Welding wire rides on the robot's turning frame, and this piece holds the spool out beside it. Take as datum the point level with the frame's flat top and directly below the spool's axis, in the plane where the axle's foot bears. Outward is away from the robot.

The axle is level, 130 mm up, has a 36 mm foot and is held by an M12 screw from the robot's side. The spool is 200 across and lies 14 to 94 mm outward. Spool, hub and axle weigh about 6.5 kg.

The frame offers three M8 threads: 104 inward and 8 to the rear; 104 inward and 22 forward; 70 inward and 22 forward. An M16 × 1.5 cable gland must grip the wire's liner 54 outward, 150 to the rear and 60 up, facing rearward. Expect spatter and quick swings. 800 a year.

One piece of sheet can do both jobs, so I laser-cut it from 6 mm mild steel and bend it twice. The first bend makes a 120 mm foot and a 215 mm upright, both 70 wide. The second turns the end of a rearward arm outward, behind the spool, for the gland.

The foot overhangs past its outer screw. The spool's 64 N acts 124 mm from there, about 8 Nm; across the 6 mm sheet, less the screw hole, that is some 22 MPa. This leaves plenty for swings. The thickness also gives the gland four turns of thread, so it needs no nut.

The arm is 48 mm wide and meets the upright with 6 mm fillets, where a sharp corner would start a crack. Both bends have an inside radius of 8 mm. The sheet is tumbled and powder coated, with the thread masked.

CAD program (CadQuery, mm):

```python
"""Spool holder, drawn from the brief's datum with x inward, y forward and z up, so FRONT here points to the robot's rear.

SPOOL_AT, HOLDER_X and HOLDER_SCREWS are places on the robot, whose x runs outward and y to the rear.
"""

import cadquery as cq

RIGHT = (1, 0, 0)
BACK = (0, 1, 0)
FRONT = (0, -1, 0)
UP = (0, 0, 1)
CLEAR = {8: 9, 12: 13.5}
DISC_TOP = 215
SPOOL_AT = (180, 112, 345)
SPOOL_W = 80
HOLDER_X, HOLDER_T, HOLDER_W, HOLDER_TOP = 166, 6, 70, 430
WIRE_ARM_REACH, WIRE_ARM_DROP, WIRE_ARM_WIDTH = 150, 70, 48  # behind the spool, an arm of the holder carries the gland that grips the wire's liner
GLAND_THREAD = 16

HOLDER_SCREWS = [(62, SPOOL_AT[1] + 8, DISC_TOP), (62, SPOOL_AT[1] - 22, DISC_TOP), (96, SPOOL_AT[1] - 22, DISC_TOP)]


def angle_section(plane, foot, height, t, r):
    return (
        cq.Workplane(plane)
        .moveTo(r + t, 0)
        .lineTo(foot, 0)
        .lineTo(foot, t)
        .lineTo(t + r, t)
        .tangentArcPoint((t, t + r), relative=False)
        .lineTo(t, height)
        .lineTo(0, height)
        .lineTo(0, r + t)
        .tangentArcPoint((r + t, 0), relative=False)
        .close()
    )


HOLDER_FOOT, HOLDER_R = 120, 8
HOLDER_HOLES = [(HOLDER_X - x, SPOOL_AT[1] - y) for x, y, _ in HOLDER_SCREWS]
GLAND_X, GLAND_Z = HOLDER_X - SPOOL_AT[0] - SPOOL_W / 2, SPOOL_AT[2] - WIRE_ARM_DROP - DISC_TOP
HOLDER_TAB = HOLDER_T - GLAND_X + WIRE_ARM_WIDTH / 2

holder = (
    angle_section(cq.Plane.named("XZ"), HOLDER_FOOT, HOLDER_TOP - DISC_TOP, HOLDER_T, HOLDER_R)
    .extrude(HOLDER_W / 2, both=True)
    .edges("(|X and >Z) or (|Z and >X)")
    .fillet(10)
)

arm = (
    angle_section(cq.Plane((HOLDER_T, -WIRE_ARM_REACH, GLAND_Z), BACK, UP), WIRE_ARM_REACH, HOLDER_TAB, HOLDER_T, HOLDER_R)
    .extrude(WIRE_ARM_WIDTH / 2, both=True)
    .edges("|Y and <X")
    .fillet(10)
)

# the two inner corners where the arm leaves the upright
arm_corners = cq.selectors.BoxSelector(
    (-1, -HOLDER_W / 2 - 1, GLAND_Z - WIRE_ARM_WIDTH / 2 - 1),
    (HOLDER_T + 1, -HOLDER_W / 2 + 1, GLAND_Z + WIRE_ARM_WIDTH / 2 + 1),
)
holder = holder.union(arm).edges("|X").edges(arm_corners).fillet(HOLDER_T)

screw_holes = cq.Workplane("XY").pushPoints(HOLDER_HOLES).circle(CLEAR[8] / 2).extrude(HOLDER_T)
spool_hole = cq.Workplane("YZ", origin=(0, 0, SPOOL_AT[2] - DISC_TOP)).circle(CLEAR[12] / 2).extrude(HOLDER_T)
gland_hole = (
    cq.Workplane(cq.Plane((GLAND_X, -WIRE_ARM_REACH, GLAND_Z), RIGHT, FRONT))
    .circle(GLAND_THREAD / 2)
    .extrude(-HOLDER_T)
)

result = holder.cut(screw_holes).cut(spool_hole).cut(gland_hole)
```
